This part closes the motor end of a brake drive and carries its two panel sockets, in a car footwell with dust and wet shoes. Positions are from the drive's axis and the housing's end face. The housing is round at the front, radius 70 mm, and square at the back, 75 mm behind the axis and 140 mm high, with a 3 mm wall. It has M3 threads on radius 64.5 mm at 90°, 150°, 210° and 270° from the rearward direction, and two more 65 mm back and 51 mm up and down. An encoder board of 57 mm radius, cut straight 20 mm behind the axis, has screw heads standing 5.1 mm proud of the end face. The sockets, M20 and M16 with a 1 mm flat, sit 58 mm back, 24 mm below and above the axis. Yearly need: 40.

Only the encoder board needs height, so the lid is a 3.5 mm plate with a shallow dome over the board. The dome is 7 mm deep inside, which clears the 5.1 mm screw heads, and has 2 mm walls. It ends 38 mm behind the axis, leaving flat panel for the sockets' nuts.

The housing's wall gives just 3 mm for a seal. A groove 2.2 mm wide and 1.15 mm deep, 0.8 mm in from the rim, uses exactly that and takes a 1.5 mm cord. Its corners are rounded so the cord can follow. The cord doesn't guard the six screws, whose 3.4 mm holes lie inside it: at the front they reach out to 66.2 mm from the axis, and the groove starts at 67 mm. Water could creep under a bare head and into the motor room, so each screw goes in with a ring of silicone sealant under its head. The silicone is a neutral-curing one, as the acid from the common kind would corrode the encoder board. Whenever the lid has been off, the heads are cleaned and sealed afresh.

The socket holes are D-shaped with 0.1 mm of play all round, so the flats stop the sockets turning when a plug is screwed on. Six countersunk M3 screws lie flush. The lid is milled from 6061 plate, outside first; the second set-up holds it by the dome.

The model, in FreeCAD:

```python
"""Brake lid. It covers the housing's whole end."""

import math
import FreeCAD as App
import Part
from FreeCAD import Vector

CLEARANCE = {3: 3.4, 4: 4.5, 5: 5.5, 6: 6.6}
COUNTERSINK = 2.24  # ISO 10642 head, in thread diameters
AXIS_Y = -75
DRUM_R, DRUM_BACK = 70, -AXIS_Y
REAR_CHAMFER = 1.5
POCKET_R = 5.5
BOARD_ROOM_R = 58
GROOVE_W = 2.2
GROOVE_DEPTH = 1.15
GROOVE_LAND = 0.8
GROOVE_R = 4
FRONT_RIBS = (90, 150, 210, 270)
POWER_SOCKET, SIGNAL_SOCKET = ((58, -24), 20), ((58, 24), 16)  # M20 and M16 x 1.5
SOCKET_FLAT = 1
SOCKET_PLAY = 0.1
LID_T = 3.5
LID_CHAMFER = 2
LID_SCREW_R = 64.5
LID_CORNER_SCREW = (65, 51)
LID_DOME_H, LID_DOME_WALL, LID_DOME_EDGE = 9, 2, 36  # over the encoder board


def polar(radius, angle):
    return radius * math.cos(math.radians(angle)), radius * math.sin(math.radians(angle))


def both_sides(x, y):
    return [(x, y), (x, -y)]


LID_SCREWS = [polar(LID_SCREW_R, a) for a in FRONT_RIBS] + both_sides(*LID_CORNER_SCREW)


def countersunk_hole(x, y, z, size, through):
    head, hole = COUNTERSINK * size, CLEARANCE[size]
    points = [(0, 0), (head / 2, 0), (hole / 2, -(head - hole) / 2), (hole / 2, -through), (0, -through), (0, 0)]
    profile = Part.Face(Part.makePolygon([Vector(r, 0, h) for r, h in points]))
    return profile.revolve(Vector(0, 0, 0), Vector(0, 0, 1), 360).translated(Vector(x, y, z))


def round_corners(solid, x, radius):
    """Fillet the two upright edges at x."""
    edges = [e for e in solid.Edges if abs(e.CenterOfMass.x - x) < 0.001 and abs(e.CenterOfMass.y) > 1]
    return solid.makeFillet(radius, edges)


def drum(height, inset=0):
    """Round in front, square at the back."""
    r, back = DRUM_R - inset, DRUM_BACK - inset
    front = Part.Arc(Vector(0, r, 0), Vector(-r, 0, 0), Vector(0, -r, 0)).toShape()
    sides = Part.makePolygon([Vector(0, -r, 0), Vector(back, -r, 0), Vector(back, r, 0), Vector(0, r, 0)])
    return Part.Face(Part.Wire([front] + sides.Edges)).extrude(Vector(0, 0, height))


def seal_line(inset):
    """Along the rim of a lid, where it lies on the housing's wall."""
    return round_corners(drum(GROOVE_DEPTH, inset), DRUM_BACK - inset, GROOVE_R + GROOVE_LAND + GROOVE_W - inset)


def socket_hole(socket):
    """A panel socket's D-hole."""
    (x, y), thread = socket
    radius = thread / 2 + SOCKET_PLAY
    flat = Part.makeBox(radius, 2 * radius, LID_T, Vector(x + radius - SOCKET_FLAT, y - radius, 0))
    return Part.makeCylinder(radius, LID_T, Vector(x, y, 0)).cut(flat)


def lid_dome(wall, height):
    edge = LID_DOME_EDGE + wall
    dome = Part.makeCylinder(BOARD_ROOM_R + wall, height)
    dome = dome.cut(Part.makeBox(DRUM_R, 2 * DRUM_R, height, Vector(edge, -DRUM_R, 0)))
    return round_corners(dome, edge, POCKET_R + wall)


lid = drum(LID_T)
lid = lid.makeChamfer(LID_CHAMFER, [e for e in lid.Edges if e.BoundBox.ZMin > LID_T - 0.01 and e.CenterOfMass.x < DRUM_BACK - 1])

dome = lid_dome(LID_DOME_WALL, LID_DOME_H)
dome = dome.makeChamfer(REAR_CHAMFER, [e for e in dome.Edges if e.BoundBox.ZMin > LID_DOME_H - 0.01])
lid = lid.fuse(dome).removeSplitter()
lid = lid.cut(lid_dome(0, LID_DOME_H - LID_DOME_WALL))

lid = lid.cut(seal_line(GROOVE_LAND).cut(seal_line(GROOVE_LAND + GROOVE_W)))
for socket in (POWER_SOCKET, SIGNAL_SOCKET):
    lid = lid.cut(socket_hole(socket))
for x, y in LID_SCREWS:  # inside the cord, so neutral-curing silicone under each head keeps water out
    lid = lid.cut(countersunk_hole(x, y, LID_T, 3, LID_T))

result = lid
Part.show(result)
```
